Cleaning heads under a robot hang on pairs of parallel links, and this is the link, 12,000 a year. It joins two level 10 mm pivots 100 mm apart, turning in plastic bushes (12 mm outside, 4 mm long, with a flange 18 mm across and 1 mm thick) outside hangers and towers that are both 110 mm over their outer faces; clips and screw heads on the pivots leave 122 mm in all. The hangers reach 13 mm and the towers 12.5 mm from their pivots towards the middle of the link, which swings from 25° below level to 17.5° above, with an actuator's rod passing through at the moving pivot. A knock on the head loads the link with 1.5 kN along its length, either way, in wet surroundings.

Two separate arms would let a head twist, so I join both cheeks by a web in one U of 3 mm S235, laser-cut and bent. The cheeks are 114.4 mm apart inside, which leaves 1.2 mm beside each bush flange, and the U is 120.4 mm over all, inside the clips.

The 12 mm eyes are reamed for the bushes. With 22 mm of height, each cheek keeps 10 x 3 = 30 mm² at the eye, so 750 N gives 25 MPa.

The web lies above the pivots and covers only the middle 50 mm. At 25° down, its end passes the tower with about 2 mm to spare; a longer web would strike it, and would close the way of the rod. Powder coating keeps off rust.

The model, in OpenSCAD:

```openscad
// Lift link.

$fn = 96;

WALL_PLATE = 3;
LINK_X = 57.2;
LINK = 100;

half = LINK_X + WALL_PLATE;
end_r = 11;           // from a pin's centre to the edge of the link
top = 19;             // outer face of the web
web = [25, LINK - 25];
bend = WALL_PLATE;    // inner bend radius
pin_d = 12;
eps = 0.1;

module rounded(size, r) {
    offset(r = r) offset(delta = -r) square(size);
}

// The section of the bent sheet in (x, z), its legs left long at the bottom.
module channel() {
    difference() {
        translate([-half, -2 * end_r])
            rounded([2 * half, top + 2 * end_r], bend + WALL_PLATE);
        translate([-LINK_X, -3 * end_r])
            rounded([2 * LINK_X, top - WALL_PLATE + 3 * end_r], bend);
    }
}

// The outline from the side in (y, z).
module side() {
    offset(r = -1.5) offset(delta = 1.5) {
        translate([-end_r, -end_r])
            rounded([LINK + 2 * end_r, 2 * end_r], 10);
        translate([web[0], 0])
            square([web[1] - web[0], top]);
    }
}

difference() {
    intersection() {
        translate([0, LINK + end_r + eps, 0])
            rotate([90, 0, 0])
                linear_extrude(LINK + 2 * end_r + 2 * eps)
                    channel();
        rotate([90, 0, 90])
            linear_extrude(2 * half + 2 * eps, center = true)
                side();
    }
    for (y = [0, LINK])
        translate([0, y, 0])
            rotate([0, 90, 0])
                cylinder(d = pin_d, h = 2 * half + 2 * eps, center = true);
}
```
